Each end of a robot's crosswise drive belt lies teeth down in a grooved bed, and a cover is needed that keeps the teeth from climbing out under a pull of up to 0.94 kN. The bed is 70 mm long and 55 wide with the 25 mm belt along its middle, the belt's back is flush with the bed's top, and six M5 screws at -22, 0 and 22 mm along the belt and 19.5 mm to each side pass through cover and bed into the beam. For tensioning, bed and cover slide about 2 mm each way under the loosened screws. Volume is 300 a year.

The grooves below take the pull, so this piece only has to stay flat. Even if the belt pressed up with the full 0.94 kN, spread over its 25 mm width midway between the screw rows, which are 39 mm apart, the moment would be 6.2 N m. A steel plate 70 mm long and 5 mm thick sees 21 MPa from that.

Steel also bears the screw heads on the edges of slots better than aluminium would. Its outline matches the bed, 70 x 55 mm, with 2 mm corner radii.

The six slots are 10 x 5.5 mm and give 2.25 mm of travel each way, as the tensioning asks. They stay clear of the belt by about 4 mm a side. A flat plate with slots needs nothing but the laser, so the blank is the finished part, blued against rust.

CAD program (FreeCAD, mm):

```python
"""Clamp lid."""

import FreeCAD as App
import Part
from FreeCAD import Vector

THREAD = {3: (0.5, 3.4, 5.5, 6.5), 4: (0.7, 4.5, 7, 8), 5: (0.8, 5.5, 8.5, 9.5), 6: (1, 6.6, 10, 11), 8: (1.25, 9, 13, 15), 10: (1.5, 11, 16, 18)}
X_CLAMP = (70, 55)
X_CLAMP_SCREWS = (22, 19.5)
X_CLAMP_LID = 5


def slot(u, v, long, wide):
    r = wide / 2
    half = long / 2 - r
    edges = [
        Part.LineSegment(Vector(u - half, v - r, 0), Vector(u + half, v - r, 0)).toShape(),
        Part.Arc(Vector(u + half, v - r, 0), Vector(u + half + r, v, 0), Vector(u + half, v + r, 0)).toShape(),
        Part.LineSegment(Vector(u + half, v + r, 0), Vector(u - half, v + r, 0)).toShape(),
        Part.Arc(Vector(u - half, v + r, 0), Vector(u - half - r, v, 0), Vector(u - half, v - r, 0)).toShape(),
    ]
    return Part.Face(Part.Wire(edges)).extrude(Vector(0, 0, X_CLAMP_LID))


X_CLAMP_HOLES = [(u, v) for u in (-X_CLAMP_SCREWS[0], 0, X_CLAMP_SCREWS[0]) for v in (-X_CLAMP_SCREWS[1], X_CLAMP_SCREWS[1])]

lid = Part.makeBox(X_CLAMP[0], X_CLAMP[1], X_CLAMP_LID, Vector(-X_CLAMP[0] / 2, -X_CLAMP[1] / 2, 0))
lid = lid.makeFillet(2, [e for e in lid.Edges if e.BoundBox.ZLength > X_CLAMP_LID / 2])
lid = lid.cut([slot(u, v, 10, THREAD[5][1]) for u, v in X_CLAMP_HOLES])

result = lid
Part.show(result)
```
